Supply and signal cables join a servo motor's windings in this box; 5,000 a year. It sits on the housing's flat top (Z = 0), which ends at X 37, with another part level behind it. M5 threads are at X -33 and 23, Y ±32; leads rise through a 28.4 x 28 window at (15.2, -10), and an earth post 9 across stands at (-19, -29). Inside, M4 screws hold terminals at (±35, 22) and (0, -31), seated at Z 12. On the -Y side, at Z 22.3, come an M32 x 1.5 cable bush at X -21, rim 38, and a 25 mm square connector at X 23, with a 15.5 hole and M2.5 screws on a 19.8 square. The lid's M4 screws are on 88 x 96. Height up to 55. IP64; the box must be earthed through its screws.

With this many bosses and openings, a pressure die casting in A380 brings nearly everything to shape. The box flares from 92 x 100 at the base to 101 x 108 at the rim, 45.5 up. That gives the die ample draft and the hands more room at the top.

Walls and floor are 3 mm. The side with the ports is thicker, about 7.5 mm at their height, because the bush's thread needs over three turns. Its outside is milled flat, so both O-rings seal on one face.

A groove 5 x 1.2 in the base takes a gasket that encloses window and screws. The base reaches past the housing's end, so it is relieved 0.3 mm there and seats on the housing alone. Spot faces round the M5 holes are left bare, so toothed washers can earth the box. Corner posts carry the lid's threads.

The part in CadQuery (millimetres):

```python
"""Terminal box."""

import math
import cadquery as cq

SIDE = 142
STOCK = 0.5
WALL = 3
DRAFT_OUT, DRAFT_IN = 1.5, 3
GASKET_GAP = 1.2
PITCH = {2.5: 0.45, 3: 0.5, 4: 0.7, 5: 0.8, 6: 1, 8: 1.25}
CLEARANCE = {2.5: 2.9, 3: 3.4, 4: 4.5, 5: 5.5}
WINDOW_AT, WINDOW, WINDOW_R = (188.2, -10), (28.4, 28), 6  # the leads' way into the box
BOX_SCREWS = [(x, y) for x in (140, 196) for y in (-32, 32)]
SMALL_RING_DEPTH = 1.2
BOX_X, BOX_TOP, BOX_BASE, BOX_H, BOX_R = 173, (101, 108), (92, 100), 45.5, 4
CHANNEL_X = -3.5
CHANNEL = (73, 82)
CHANNEL_R = 6
CHANNEL_W = 5
OVERHANG_X, OVERHANG_GAP = 36.5, 0.3  # the base stands clear of the part behind the housing
PAD_W, PAD_Y, PAD_T = 80, 54.3, 6
LID_SCREWS = (88, 96)
LID_POST_R = 5.3
PORT_Z, BUSH_X, RECEPTACLE_X = 22.3, -21, 23
BUSH_THREAD = 32
BUSH_L = 9
RECEPTACLE_SCREWS = 19.8
RECEPTACLE_HOLE = 15.5
RECEPTACLE_RING = 16
TERMINALS_Y = 22
TERMINALS_Z = 12
TERMINAL_SCREWS = 70
BRAKE_TERMINAL_AT = (0, -31)
EARTH_AT = (-19, -29)
EARTH_HOLE_D = 12
SPOT_D = 11
SPOT_DEPTH = 0.3


def tan(degrees):
    return math.tan(math.radians(degrees))


def corners_of(length, width):
    return [(i * length / 2, j * width / 2) for i, j in ((1, 1), (-1, 1), (-1, -1), (1, -1))]


FLOOR_SCREWS = [(x - BOX_X, y) for x, y in BOX_SCREWS]
FLOOR_WINDOW_AT = (WINDOW_AT[0] - BOX_X, WINDOW_AT[1])
TERMINAL_POSTS = [(side * TERMINAL_SCREWS / 2, TERMINALS_Y) for side in (-1, 1)]
LID_TAP = (4, 11.2)
POST_TAP = (4, 7.2)
RECEPTACLE_TAP = (2.5, 4.3)


def rounded(size, radius):
    return cq.Sketch().rect(*size).vertices().fillet(radius)


def loft(low, high, z_low, z_high):
    """A solid between two sketches at those heights."""
    return (
        cq.Workplane(origin=(0, 0, z_low))
        .placeSketch(low, high.moved(cq.Location((0, 0, z_high - z_low))))
        .loft()
    )


def bosses(places, d, foot, top, draft=DRAFT_OUT):
    """Cones that are d across at top and widen toward foot: bosses, or the holes that core pins leave."""
    wide = d / 2 + abs(top - foot) * tan(draft)
    up = cq.Vector(0, 0, 1 if top > foot else -1)
    cone = cq.Solid.makeCone(wide, d / 2, abs(top - foot), cq.Vector(0, 0, 0), up)
    return (
        cq.Workplane(origin=(0, 0, foot))
        .pushPoints(places)
        .eachpoint(lambda loc: cone.moved(loc), True)
    )


def rib(start, end, y, thick, foot, top, draft=2):
    """A drafted wall along X, of the given thickness at its top."""
    wide = thick / 2 + abs(top - foot) * tan(draft)
    return (
        cq.Workplane("YZ", origin=(start, y, 0))
        .polyline([(-thick / 2, top), (thick / 2, top), (wide, foot), (-wide, foot)])
        .close()
        .extrude(end - start)
    )


def tapped(body, plane, places, d, depth):
    """A blind thread, and its core hole 1.6 pitches deeper."""
    return (
        body.copyWorkplane(plane)
        .pushPoints(places)
        .cboreHole(d - PITCH[d], d, depth, core_depth(d, depth))
    )


def core_depth(d, depth):
    return round(depth + 1.6 * PITCH[d], 1)


LID_PLACES, POSTS = corners_of(*LID_SCREWS), [*TERMINAL_POSTS, BRAKE_TERMINAL_AT]
PAD_FACE = cq.Workplane("XZ", origin=(0, -PAD_Y, PORT_Z))
RECEPTACLE_PLACES = [(RECEPTACLE_X + x, y) for x, y in corners_of(RECEPTACLE_SCREWS, RECEPTACLE_SCREWS)]


def box_size(z, inset=0):
    return [low + (high - low) * z / BOX_H - 2 * inset for low, high in zip(BOX_BASE, BOX_TOP)]


def box_room(z, near, post_r):
    """The inside at that height, with a round post in each corner."""
    length, width = box_size(z, WALL)
    return (
        cq.Sketch()
        .push([(0, (width / 2 - near) / 2)])
        .rect(length, width / 2 + near)
        .reset()
        .push(LID_PLACES)
        .circle(post_r, mode="s")
        .reset()
        .clean()
        .vertices()
        .fillet(0.8)
        .reset()
    )


def pad(w, y):
    return cq.Sketch().push([(0, -y / 2)]).rect(2 * w, y).reset()


def box_casting():
    """The terminal box as it leaves the die."""
    top, face = BOX_H + STOCK, PAD_Y + 0.3
    body = loft(rounded(box_size(-STOCK), BOX_R), rounded(box_size(top), BOX_R), -STOCK, top)
    body = body.union(loft(pad(PAD_W / 2, face), pad(PAD_W / 2 + 1, face + 0.7), -STOCK, top))
    # the wall behind the pad is thicker, for its threads
    room = loft(
        box_room(WALL, PAD_Y - PAD_T - 0.6, LID_POST_R + 0.7),
        box_room(top, PAD_Y - PAD_T + 0.6, LID_POST_R),
        WALL,
        top,
    )
    body = body.cut(room)
    body = body.faces(cq.selectors.NearestToPointSelector((0, 0, WALL))).edges().fillet(0.6)
    # bosses and the floor's openings
    window = (
        cq.Workplane(origin=(*FLOOR_WINDOW_AT, -STOCK))
        .placeSketch(rounded(WINDOW, WINDOW_R))
        .extrude(WALL + STOCK, taper=-5)
    )
    return (
        body.union(rib(-PAD_W / 2 - 0.5, PAD_W / 2 + 0.5, PAD_T - PAD_Y, 2.2, WALL - 1, PORT_Z + BUSH_THREAD / 2 + 2, DRAFT_OUT))
        .union(bosses(POSTS, 2 * POST_TAP[0] + 0.5, WALL - 1, TERMINALS_Z, DRAFT_IN))
        .cut(bosses(POSTS, POST_TAP[0] - 1.5, TERMINALS_Z, TERMINALS_Z - 6.5, DRAFT_IN))
        .cut(bosses([EARTH_AT], EARTH_HOLE_D, WALL, -STOCK, 5))
        .cut(bosses(LID_PLACES, 2.6, top, top - 8.5, 2.2))
        .cut(window)
        .cut(bosses(FLOOR_SCREWS, CLEARANCE[5], WALL, -STOCK, 5))
    )


def channel(width, depth):
    """A band along the line of the base's gasket."""
    outer, inner = [
        cq.Workplane(origin=(CHANNEL_X, 0, 0))
        .placeSketch(rounded((CHANNEL[0] + w, CHANNEL[1] + w), CHANNEL_R + w / 2))
        .extrude(depth)
        for w in (width, -width)
    ]
    return outer.cut(inner)


part = (
    box_casting()
    .intersect(cq.Workplane(origin=(0, -PAD_Y, 0)).box(SIDE, SIDE, BOX_H, centered=(True, False, False)))
    .cut(cq.Workplane(origin=(OVERHANG_X, 0, 0)).box(SIDE, SIDE, OVERHANG_GAP, centered=(False, True, False)))
    .cut(channel(CHANNEL_W, GASKET_GAP))
)
for places, z, thread in ((LID_PLACES, BOX_H, LID_TAP), (POSTS, TERMINALS_Z, POST_TAP)):
    part = tapped(part, cq.Workplane(origin=(0, 0, z)), places, *thread)
part = (
    part.copyWorkplane(cq.Workplane(origin=(0, 0, WALL)))
    .pushPoints(FLOOR_SCREWS)
    .hole(SPOT_D, SPOT_DEPTH)
)
part = (
    part.copyWorkplane(PAD_FACE)
    .pushPoints([(BUSH_X, 0)])
    .cboreHole(BUSH_THREAD, BUSH_THREAD + 4, SMALL_RING_DEPTH, BUSH_L)
)
part = (
    part.copyWorkplane(PAD_FACE)
    .pushPoints([(RECEPTACLE_X, 0)])
    .cboreHole(RECEPTACLE_HOLE, RECEPTACLE_RING + 4, SMALL_RING_DEPTH, BUSH_L)
)
part = tapped(part, PAD_FACE, RECEPTACLE_PLACES, *RECEPTACLE_TAP)

result = part
```
